In a camera head's pan drive, a worm wheel is squeezed between two friction linings so that it slips when someone turns the camera by hand; this part backs one lining and keeps it from turning on the fixed spindle. The spindle is 12 mm round with two flats 9 mm apart, the lining is 34 mm outside, 12.3 mm inside and 0.5 mm thick, and the other face meets either a 21 mm hub or a 12.5 × 20 mm wave spring that presses with 90 N. Each disc carries half of the 0.6 N m slip torque, dry and indoors, a worm beside it leaves a circle of 39 mm free, and 6,000 are needed a year.

A flat steel ring does this job, so I laser-cut it from 1 mm DC01 sheet, which needs no die at 6,000 a year.

It is 34 mm across and backs the whole lining. The hub supports it only to 10.5 mm radius, so 6.5 mm stands free. The spring spreads 90 N over about 790 mm² of lining, or 0.11 MPa; a 1 mm strip under that load bends by less than 0.002 mm. The lining is stiff too, so it may still press hardest near the hub, and the slip torque has to be measured.

The key is the hole itself: 12.1 mm round with two flats 9.05 mm apart. That leaves 0.025 mm at each flat before plating. The hole is cut small and then broached in a stack, because play here becomes lost motion of the camera. Each flat bears over 7.9 mm, and the two together carry 0.3 N m with about 20 MPa on their loaded halves. Zinc plating protects the disc.

The model, in CadQuery:

```python
"""Pan clutch disc."""

import cadquery as cq

DISC_T = 1
KEY_PLAY = 0.025  # at each flat of a broached hole, before plating
SEAT_D = 12
SEAT_FLAT = 4.5
PAN_DISC_D = 34


def double_d(d, flat):
    """A round hole with a flat toward +X and one toward -X."""
    y = (d * d / 4 - flat * flat) ** 0.5
    return (
        cq.Workplane("XY")
        .moveTo(flat, -y)
        .lineTo(flat, y)
        .threePointArc((0, d / 2), (-flat, y))
        .lineTo(-flat, -y)
        .threePointArc((0, -d / 2), (flat, -y))
        .close()
    )


PAN_KEY = (SEAT_D + 0.1, SEAT_FLAT + KEY_PLAY)

result = (
    cq.Workplane("XY")
    .circle(PAN_DISC_D / 2)
    .extrude(DISC_T)
    .cut(double_d(*PAN_KEY).extrude(DISC_T))
)
```
